A slurry distributor head hangs from a toolbar by two upright side plates, one each side of its motor. Design that side plate; 300 a year.

Datum: the rotor's axis and the top of the head's outlet plate, with x toward the toolbar.
- The side plates stand on the outlet plate, inner faces 76.5 mm either side of the centre plane.
- Between them at the top sits a level mounting plate, x 42 to 134 mm, top face at 288 mm.
- Under it is an upright mounting plate, x 121 to 134 mm, from 105 to 275 mm high.
- The toolbar bears on both, so nothing may pass x 134 or height 288.
- The motor has hose ports facing away from the toolbar: at x −57 mm, 214 and 240 mm high, and at x −53 mm, 100 mm high. Spanners must reach them from the side.

The full head pulls down with 11 kN on the axis in field shocks.

The load hangs on the axis, but the toolbar holds the plate 88 mm to one side of it. So the foot runs from x −92 to 90 mm, almost centred under the pull, and the plate leans over to the mounting plates above.

The front edge slopes at 60°. At 100 mm high it has already drawn back to x −53 mm, level with the lowest port, and higher up it lies well behind the others. Spanners can get in from the side.

The narrowest part is just under the level mounting plate, 92 mm wide. If that plate alone carried the head, two cheeks of 9.53 mm would see 11,000 × 88 / 26,900 = 36 MPa in bending and 6 MPa in tension. That is low for mild steel S235.

The cheek is one flat laser-cut piece, welded to the outlet plate and both mounting plates and zinc plated with them. The rear edge comes in from x 134 to 90 mm over the lowest 75 mm.

CAD program (FreeCAD, mm):

```python
"""Bracket cheek, drawn lying flat: x runs from the rotor's axis toward the toolbar, y up from the top of the outlet plate, z through the thickness."""

from math import radians, tan

import FreeCAD as App
import Part
from FreeCAD import Vector

THICK = 9.53
BRACKET_H = 288
BRACKET_FRONT = 42
BRACKET_BACK = 134
CHEEK_BROW, CHEEK_SLOPE, CHEEK_TOE = 24, 60, -92
CHEEK_HEEL = 90
HEEL_H = 75

brow = BRACKET_H - CHEEK_BROW
toe = brow - (BRACKET_FRONT - CHEEK_TOE) * tan(radians(CHEEK_SLOPE))

outline = Part.makePolygon([
    Vector(CHEEK_TOE, 0, 0),
    Vector(CHEEK_HEEL, 0, 0),
    Vector(BRACKET_BACK, HEEL_H, 0),
    Vector(BRACKET_BACK, BRACKET_H, 0),
    Vector(BRACKET_FRONT, BRACKET_H, 0),
    Vector(BRACKET_FRONT, brow, 0),
    Vector(CHEEK_TOE, toe, 0),
    Vector(CHEEK_TOE, 0, 0),
])

result = Part.Face(outline).extrude(Vector(0, 0, THICK))
Part.show(result)
```
